- Outer half of a toy robot's left forearm. With an inner half it encloses elbow and wrist.
- Datum: elbow axis at the origin; x backward, y toward the shoulder, z outward from the seam.
- Elbow: the upper arm ends in a barrel, 16 mm in diameter and 15.1 mm wide, with an 8.2 mm bore. Its 12 mm thick bar swings forward from straight to 80 degrees.
- Inner half: a tube through that bore has a socket of 5.7 mm from z = 7.55 down to 6.35. A second socket at (6, -33) ends at z = 3. A 2.6 mm screw comes through each.
- Wrist: a 10 mm spigot on x = 1 leaves at y = -47. Its 16 mm flange inside presses a rubber ring, 13 mm across, on the end wall, and has a lug that sweeps a 13.6 mm radius.
- A child may pull the hand with 67 N; this half takes about 34 N.
- 100,000 a year.

The half has to trap two moving joints and show a clean outside, so its screws come from the other half. White ABS, moulded with 1.5 mm walls, is stiff enough and takes formed threads.

- **Elbow:** a 5.5 mm post enters the tube's socket by 1.2 mm and lines up the halves. Crossed fins, 11.2 mm long, end at z = 7.55 and bear on the barrel. They give a wide thrust face without a thick boss that would sink. The round hub on the outside is hollowed from inside for the same reason, 13 mm across and up to z = 23.4, with post and fins left standing. Solid, it would be 3 mm thick and more on 1.5 mm walls, and its face would sink; the hollow leaves 1.5 mm under its ring groove and 2.1 mm beside the groove.
- **Swing:** the hollow is shaped to the bar's sweep, and its ends stop the elbow at 0 and 80 degrees.
- **Wrist:** a 36 mm cuff clears the lug. Its end wall, with half of a 10.25 mm bore, holds the flange through the rubber ring. The pull shears 34 / (π x 6.5 x 1.5) = 1.1 MPa there; bending is to be tested.

Every feature draws along z, so the mould needs no side core.

The part in CadQuery (millimetres):

```python
"""Left forearm outer."""

import math
import cadquery as cq


def slab(x0, x1, y0, y1, r=0):
    return [(x, y, r) if r else (x, y) for x, y in ((x0, y0), (x1, y0), (x1, y1), (x0, y1))]


wall = 1.5
draft = 1.5  # skins
rib_draft = 0.6  # bosses, ribs and the edges of panels
running = 0.25  # play in moulded pivots, on the diameter
pilot_d = 2.1
boss_d = 5.5
spigot = 1.2
forearm = 47
elbow_range = (0, 80)
spigot_d = 10
bar_w = 15
bar_t = 12
elbow_face = bar_w / 2 + 0.05
hub_z = 25.5
forearm_outer = (
    (-42, (-14, 7), (-7, 16), (9, 16), (16, 7)), (-34, (-14, 8), (-8, 17), (10, 18), (17, 8)), (-20, (-15, 11), (-8, 22), (11, 23), (19, 10)),
    (-7, (-15, 13), (-8, 24), (12, 25), (20, 11)), (2, (-14, 13), (-7, 23), (11, 24), (19, 11)))
forearm_top = (13, 0.3, 0.65)  # rise, keep_x, keep_z
cuff_r, cuff_x, forearm_screw, forearm_joint = 18, 1, (6, -33), 3
END_WEIGHT = 10  # puts more of a skin's sections into its rounded ends


def polar(r, angle, about=(0, 0)):
    return about[0] + r * math.cos(math.radians(angle)), about[1] + r * math.sin(math.radians(angle))


def mitre(a, b, c, first, second):
    """Corner b, after the sides ab and bc have moved to their left by first and second."""
    (ux, uy), (vx, vy) = [((q[0] - p[0]) / math.dist(p[:2], q[:2]), (q[1] - p[1]) / math.dist(p[:2], q[:2])) for p, q in ((a, b), (b, c))]
    along, across = (second - first) * (ux * vy - uy * vx), (first + second) / (1 + ux * vx + uy * vy) / 2
    along /= -max(1 - ux * vx - uy * vy, 0.3) * (1 + ux * vx + uy * vy) * 2
    return b[0] - (uy + vy) * across + (ux + vx) * along, b[1] + (ux + vx) * across + (uy + vy) * along


def contour(points, inset=0.0, z=0.0):
    """A closed outline through corners (x, y) or (x, y, radius), moved inward by inset."""
    if sum(p[0] * q[1] - p[1] * q[0] for p, q in zip(points, [*points[1:], points[0]])) < 0:
        points = points[::-1]
    corners = [cq.Vector(*mitre(points[k - 1], p, points[(k + 1) % len(points)], inset, inset), z) for k, p in enumerate(points)]
    turns = []
    for k, (p, b) in enumerate(zip(points, corners)):
        if len(p) < 3:
            turns.append((b,))
            continue
        u, v = (b - corners[k - 1]).normalized(), (corners[(k + 1) % len(points)] - b).normalized()
        half, radius = u.getAngle(v) / 2, p[2] - inset
        reach = radius * math.tan(half)
        turns.append((b - u * reach, b + (v - u).normalized() * (radius * (1 / math.cos(half) - 1)), b + v * reach))
    edges = []
    for turn, following in zip(turns, [*turns[1:], turns[0]]):
        if len(turn) > 1:
            edges.append(cq.Edge.makeThreePointArc(*turn))
        edges.append(cq.Edge.makeLine(turn[-1], following[0]))
    return cq.Wire.assembleEdges(edges)


def pad(points, z0, z1, lean=rib_draft):
    """An outline at z0, drawn to z1. It narrows on the way by lean degrees a side, or widens if that is negative."""
    end = contour(points, abs(z1 - z0) * math.tan(math.radians(lean)), z1)
    return cq.Workplane(obj=cq.Solid.makeLoft([contour(points, 0, z0), end], True))


def post(at, d, z0, z1, lean=0.0):
    """A round of diameter d at z0 that narrows toward z1 by lean degrees a side."""
    height = abs(z1 - z0)
    end_r = d / 2 - height * math.tan(math.radians(lean))
    return cq.Workplane(obj=cq.Solid.makeCone(d / 2, end_r, height, cq.Vector(*at, z0), cq.Vector(0, 0, math.copysign(1, z1 - z0))))


def below(z):
    """All that lies below z."""
    return cq.Workplane("XY").box(800, 800, 80, centered=(True, True, False)).translate((0, 0, z - 80))


def even(rows, count):
    """Rows of numbers at even steps, on curves that pass through the given rows and never overshoot them."""
    steps = [math.hypot(b[0] - a[0], max(abs(v - u) for u, v in zip(a[1:], b[1:]))) for a, b in zip(rows, rows[1:])]
    rates = [[(v - u) / h for u, v in zip(a, b)] for a, b, h in zip(rows, rows[1:], steps)]
    slopes = [rates[0], *([2 * p * q / (p + q) if p * q > 0 else 0 for p, q in zip(a, b)] for a, b in zip(rates, rates[1:])), rates[-1]]
    out = []
    for i in range(count):
        s, k = i * sum(steps) / (count - 1), 0
        while k < len(steps) - 1 and s > steps[k]:
            s, k = s - steps[k], k + 1
        t, h = s / steps[k], steps[k]
        out.append([(1 + 2 * t) * (1 - t) ** 2 * a + t * (1 - t) ** 2 * h * p + t * t * (3 - 2 * t) * b + t * t * (t - 1) * h * q
                    for a, b, p, q in zip(rows[k], rows[k + 1], slopes[k], slopes[k + 1])])
    return out


def corners_of(row):
    """A row's corners, with the foot of each side wall on the parting plane and draft up to its head."""
    points = row[1:]
    (x0, z0), (x1, z1), slope = points[0], points[-1], math.tan(math.radians(draft))
    return [(x0, 0), (x0 + slope * z0, z0), *points[1:-1], (x1 - slope * z1, z1), (x1, 0)]


def sunk(sections, heights, depth):
    """The sections of a skin that lies depth under the given one, measured square to its surface."""
    out = []
    for k, points in enumerate(sections):
        low, high, shifts = max(k - 1, 0), min(k + 1, len(sections) - 1), []
        for i, (a, b) in enumerate(zip(points, points[1:])):
            dx, dz = [sum(sections[high][j][c] - sections[low][j][c] for j in (i, i + 1)) / 2 for c in (0, 1)]
            slope = (dx * (b[1] - a[1]) - dz * (b[0] - a[0])) / math.dist(a, b) / (heights[high] - heights[low])
            shifts.append(-depth * min(math.hypot(1, slope), 2.4))
        inner = [mitre(a, b, c, p, q) for a, b, c, p, q in zip(points, points[1:], points[2:], shifts, shifts[1:])]
        out.append([(points[0][0] - shifts[0], 0), *inner, (points[-1][0] + shifts[-1], 0)])
    return out


def closing(y, points, rise, keep_x, keep_z):
    """Rows that close a skin beyond y over rise, down to a drafted end face with keep_x of its width and keep_z of its height."""
    middle, rows = (points[0][0] + points[-1][0]) / 2, []
    for angle in (18, 36, 54, 70, 84):
        c, s = math.cos(math.radians(angle)), math.sin(math.radians(angle))
        shape = [(middle + (x - middle) * (keep_x + (1 - keep_x) * c), z * (keep_z + (1 - keep_z) * c)) for x, z in points]
        rows.append([y + rise * s, -END_WEIGHT * s, *(v for p in shape for v in p)])
    return rows


def arch(poles):
    """A smooth curve that touches the sides of the polygon through poles, from the first pole to the last."""
    spans = len(poles) - 4
    knots = [-0.5] * 2 + list(range(spans + 1)) + [spans + 0.5] * 2
    points, tangents = [], []
    for p, q, before, at, after in zip(poles, poles[1:], knots, knots[1:], knots[2:]):
        points.append(p + (q - p) * ((at - before) / (after - before)))
        tangents.append((q - p) * (2 / (after - before)))
    return cq.Edge.makeSpline(points, tangents=tangents, parameters=knots[1:-1], scale=False)


def skin(depth=0.0):
    """A smooth half body, or the body that lies depth inside it. It runs a little past the parting plane.

    A row of forearm_outer is its y and the corners (x, z) of its section, from one side wall over to the other.
    forearm_top closes the upper end; the lower end is open."""
    rows = forearm_outer
    fine = even([[row[0], *(v for p in corners_of(row) for v in p)] for row in rows], 3 * len(rows))
    heights = [row[0] for row in fine]
    sections = sunk([list(zip(row[1::2], row[2::2])) for row in fine], heights, depth)
    table = [[y, 0, *(v for p in points for v in p)] for y, points in zip(heights, sections)]
    table[0][0] -= depth / 4
    rise, keep_x, keep_z = forearm_top
    start = heights[-1]
    body = [row for row in table if row[0] - start < -0.5]
    table = [*body, [start, *table[-1][1:]], *closing(start, sections[-1], rise - depth, keep_x, keep_z)]

    def lowered(foot, head, z):
        return foot[0] + (head[0] - foot[0]) * z / head[1], z

    wires, tilt, drop = [], math.tan(math.radians(draft)), 4 + 0.6 * depth
    for y, lean, *flat in even(table, 2 * len(rows) + 6):
        points = list(zip(flat[::2], flat[1::2]))
        points = [lowered(points[0], points[1], -1), *points[1:-1], lowered(points[-1], points[-2], -1)]
        poles = [(a[0] + (b[0] - a[0]) * t, a[1] + (b[1] - a[1]) * t) for a, b in zip(points, points[1:]) for t in (0, 0.5)]
        poles = [(points[0][0] - tilt * drop, -drop), *poles, points[-1], (points[-1][0] + tilt * drop, -drop)]
        poles = [cq.Vector(x, y + lean / END_WEIGHT * tilt * z, z) for x, z in poles]
        wires.append(cq.Wire.assembleEdges([arch(poles), cq.Edge.makeLine(poles[-1], poles[0])]))
    return cq.Workplane(obj=cq.Solid.makeLoft(wires)).cut(below(0.4 - drop))


def screw_post(at, z, floor=50):
    """A boss that takes a screw's thread, from its chamfered mouth at z up into the wall."""
    r = boss_d / 2
    foot_r = r + (floor - z) * math.tan(math.radians(rib_draft))
    return (cq.Workplane("XZ", origin=(*at, 0))
            .polyline([(0, z), (r - 0.3, z), (r, z + 0.3), (foot_r, floor), (0, floor)]).close()
            .revolve(360, (0, 0), (0, 1)))


def pilot(at, z0, z1):
    """The hole in which a screw forms its thread, from the mouth at z0."""
    return post(at, pilot_d, z0 - 0.5, z1, rib_draft)


def bar_sweep(half, first, last, z1):
    """The slot in which a bar swings about the elbow between two headings."""
    def side(heading, way, reach):
        return polar(reach, heading, polar(half + 0.1, heading + way * 90))

    between = [polar(45, first + (last - first) * k / 4) for k in (1, 2, 3)]
    return pad([side(first, -1, 0), side(first, -1, 40), *between, side(last, 1, 40), side(last, 1, 0)], -5, z1)


def thrust_post(z):
    """A screw post with fins, on whose ends a link's face bears."""
    fin = pad(slab(-5.6, 5.6, -0.55, 0.55), z, 40, -rib_draft)
    return screw_post((0, 0), z - spigot).union(fin).union(fin.rotate((0, 0, 0), (0, 0, 1), 90))


def about_wrist(points):
    """A body of revolution about the wrist's axis, from its half section (r, y)."""
    return cq.Workplane("XY", origin=(cuff_x, -forearm, 0)).polyline(points).close().revolve(360, (0, 0), (0, 1))


# hollows the hub, and leaves a wall under its ring groove
room = (
    skin(wall)
    .union(about_wrist([(0, wall - 0.1), (cuff_r - wall, wall + 0.35), (cuff_r - wall, 5.5), (10, 8), (0, 8)]))
    .union(bar_sweep(bar_t / 2, 90 + elbow_range[0], 90 + elbow_range[1], elbow_face + 0.3))
    .union(post((0, 0), 13, hub_z - 0.6 - wall, hub_z - 8, -rib_draft))
    .cut(thrust_post(elbow_face))
    .cut(screw_post(forearm_screw, forearm_joint))
)

cuff = (
    about_wrist([(0, -0.1), (cuff_r, 0.4), (cuff_r, 7), (10, 11), (0, 11)])
    .edges(cq.selectors.RadiusNthSelector(-1)).fillet(1)
)
shell = skin().union(cuff).union(post((0, 0), 17, hub_z - 4.5, hub_z, 12))

field = pad([(5, -14), (9, -10), (15, -12), (14, -30), (11, -27), (5, -25)], 8, 60, -rib_draft)
ring_groove = (
    cq.Workplane("XZ")
    .polyline([(4.2, hub_z + 1), (4.5, hub_z - 0.6), (5.6, hub_z - 0.6), (5.9, hub_z + 1)]).close()
    .revolve(360, (0, 0), (0, 1))
)
wrist_bore = cq.Workplane("XZ", origin=(cuff_x, -forearm - 2, 0)).circle((spigot_d + running) / 2).extrude(-5)
shell = shell.cut(field.cut(skin(0.5))).cut(ring_groove).cut(room).cut(wrist_bore).cut(below(0))

shell = shell.cut(pilot((0, 0), elbow_face - spigot, 23)).cut(pilot(forearm_screw, forearm_joint, 16))
under = skin(0.4)
for y, w, h in ((-15, 6, 3.5), (-21, 5, 3), (-26, 4, 2.5)):
    mark = pad(slab(-4 - w / 2, w / 2 - 4, y - h / 2, y + h / 2, h * 0.4), 12, 60, -rib_draft)
    shell = shell.cut(mark.cut(under))

result = shell
```
